- Carries steam out of a pressure cooker's lid to a loose weight that sets the pressure, and clamps the closing lever to the lid.
- Heights from the lever's top face.
- Below it: lever 2.28 mm thick with a 10.2 mm hole, then lid 2.28 mm thick with an 8.2 mm hole, then a nut whose M8 thread starts 5.8 mm down. A rubber washer with a 5.8 mm bore lies in the nut's top, against the lid.
- Above: the weight, 78 g in all, with an 8.4 mm bore and its lower end 7 mm up. Its cone of 60° closes the tube's mouth at 24 mm.
- A wire clip in the weight has two 1 mm legs, 6.8 mm apart, centred 13.2 mm up. It must stop the weight after 0.5 to 2.5 mm of lift, yet let it be pulled off by hand.
- Working pressure 80 kPa; wet steam and food acids.
- 200,000 a year; tightened with a spanner.

The bore follows from the weight: 0.078 × 9.81 / 0.08 MPa = 9.6 mm², which is 3.5 mm across. The cone closes on its edge, so that edge must stay sharp and clean. Hence stainless 304, turned from hexagon bar.

The 15 mm hexagon is kept from the bar. It is 5 mm high, so it ends 2 mm below the weight. A 10 mm collar locates the lever. It is 2 mm long, shorter than the lever is thick, so the hexagon really clamps.

Above the hexagon the 8 mm stem has a 6 mm waist, from 12.5 to 14 mm up, where the clip's legs lie. A 20° taper leads from the waist to the head. The legs meet it after 1.8 mm of lift, and a firm pull spreads them over it.

Below the 8 mm shank the thread runs out in a relief of 6.2 mm. The nut can therefore seat fully on the lid, and the washer hugs the relief, which stops steam creeping along the thread.

The part in CadQuery (millimetres):

```python
"""Vent tube."""

import math

import cadquery as cq

VENT_HEX, VENT_HEX_H = 15, 5
VENT_D, VENT_BORE, SEAT_Z, WAIST_D, WAIST_Z, TAPER_L = 8, 3.5, 24, 6, (12.5, 14), 2.75
COLLAR_D = 10
COLLAR_L = 2
THREAD_D = 8
FOOT_L = 16
THREAD_CHAMFER = 0.9
SHANK_L, RELIEF_W, RELIEF_D = 4.3, 2.5, 6.2  # the thread runs out in a relief, so the nut can pass the lid's underside by 1.4


def turned(*points):
    """A half section of (r, z) points, revolved about z."""
    return cq.Workplane("XZ").polyline(points).close().revolve(360, (0, 0), (0, 1))


def stem_outline():
    """The vent tube above its hexagon, from the seat down: a head between two tapers of 20 degrees."""
    r, waist, (low, high) = VENT_D / 2, WAIST_D / 2, WAIST_Z
    return [(waist, SEAT_Z), (r, SEAT_Z - TAPER_L), (r, high + TAPER_L), (waist, high), (waist, low), (r, low - TAPER_L), (r, VENT_HEX_H)]


collar = cq.Workplane("XY").circle(COLLAR_D / 2).extrude(-COLLAR_L)
foot = cq.Workplane("XY").circle(THREAD_D / 2).extrude(-FOOT_L).faces("<Z").edges().chamfer(THREAD_CHAMFER)
# thread relief
relief = cq.Workplane("XY", origin=(0, 0, -SHANK_L)).circle(THREAD_D).circle(RELIEF_D / 2).extrude(-RELIEF_W)

tube = (
    cq.Workplane("XY")
    .polygon(6, VENT_HEX / math.cos(math.pi / 6))
    .extrude(VENT_HEX_H)
    .union(turned((0, SEAT_Z), *stem_outline(), (0, VENT_HEX_H)))
    .union(collar)
    .union(foot.cut(relief))
    .faces("<Z")
    .workplane(origin=(0, 0, 0))
    .hole(VENT_BORE)
)

result = tube
```
